- Insulates the narrow strip of end wall beside the supply face of a ducted air conditioner. The unit has one such strip at each end.
- 12 °C air on one side; 27 °C air at 60 % humidity on the other, with a dew point of 18.6 °C.
- Datum: cabinet's rear bottom edge; y forwards, z up, on the wall's inner face.
- A door strip's inward lip ends at y 646. The strip's flange, 1 mm thick, lies against the wall from there to y 683, between z 26 and z 342. The front panel's inner face is at y 746 and has 5 mm of foam on it.
- A folded sill closes the bottom, with its upper face at z 12. The wall ends at z 365.
- The hanger's bolt plate, 36 × 110 mm, sits at y 711, z 179. A separate pad of 52 × 126 mm goes over it afterwards.
- Screw points come through at y 685, z 354 and y 656, z 105.
- 6,000 a year.

This strip carries a hanger, so the foam has to work round steel that can't be moved. I use 5 mm self-adhesive closed-cell foam, die cut. One piece can't serve both ends: the window and holes sit off centre, and only one face sticks. Turned over for the other end, its window would sit at least 20 mm off the bolt plate. So I order two versions, cut with the same die: 3,000 a year with the adhesive on the model's z 0 face, for the end on your left as you look forwards, and 3,000 with it on the z 5 face, for the other end. The model gives the shape of both, and its notes name the adhesive face for each end. The foam should keep the skin near 21 °C against a dew point of 18.6 °C, still to be tested.

The piece is 94.5 × 352 mm. It begins 0.5 mm from the door strip's lip and ends at y 741, where it butts against the front panel's foam and closes the corner. Its lower edge is 1 mm above the sill.

A 38 × 112 mm window fits round the bolt plate with 1 mm to spare, so the foam lies flat on the wall there. Towards the door it steps over the door strip's 1 mm flange. The pad that follows laps the window by 7 mm on every side and covers the bare steel. Two 5 mm holes let the screw points through.

The model, in OpenSCAD:

```openscad
/*
Corner lining, drawn flat, without its step over the door strip's flange.

x here is the cabinet's y, and y is the cabinet's z, both from the cabinet's rear bottom edge.
The foam's thickness runs along z, from 0 to 5.

Two versions share this shape. Looking forwards, the left end's has its adhesive
on the z 0 face, and the right end's on the z 5 face.
*/

$fn = 96;

DEPTH = 748;
HEIGHT = 368;
T = 1;
GAP = 1;
KNEE = 2 * T;
WALL_Z = [3, HEIGHT - 3];
SEAM = 367;
RETURN_Y = 665;
DOOR_Y = [SEAM + GAP / 2, RETURN_Y - GAP];
DOOR_SCREW_EDGE = 8;
DOOR_SCREW_Z = 105;
JAMB_W = 38;
FOAM = 5;
TRAY_LIFT = 5;
SILL_Z = T + FOAM + TRAY_LIFT;
HANGER_Z = 215;
HANGER_Y = [63, 711];
BOLT_DROP = [17, 55];
NUT_PLATE = [36, 110];

TOP_Z = HEIGHT - 14;
SCREWS = [
    [685, TOP_Z],                                // top bay
    [DOOR_Y[1] - DOOR_SCREW_EDGE, DOOR_SCREW_Z], // door
];

JAMB_LIPS = [DOOR_Y[0] + JAMB_W / 2, DOOR_Y[1] - JAMB_W / 2];

u = [JAMB_LIPS[1] + T + GAP / 2, DEPTH - 2 * T - FOAM];
v = [SILL_Z + KNEE, WALL_Z[1]];

module rounded_rect(size, r) {
    offset(r = r)
        offset(delta = -r)
            square(size, center = true);
}

module lining() {
    translate([(u[0] + u[1]) / 2, (v[0] + v[1]) / 2])
        rounded_rect([u[1] - u[0], v[1] - v[0]], 2);
}

module nut_window() {
    translate([HANGER_Y[1], HANGER_Z - (BOLT_DROP[0] + BOLT_DROP[1]) / 2])
        rounded_rect([NUT_PLATE[0] + 2, NUT_PLATE[1] + 2], 1);
}

// Holes for the points of these seams' screws.
module spots() {
    for (p = SCREWS)
        translate(p)
            circle(r = FOAM / 2);
}

linear_extrude(height = FOAM)
    difference() {
        lining();
        nut_window();
        spots();
    }
```
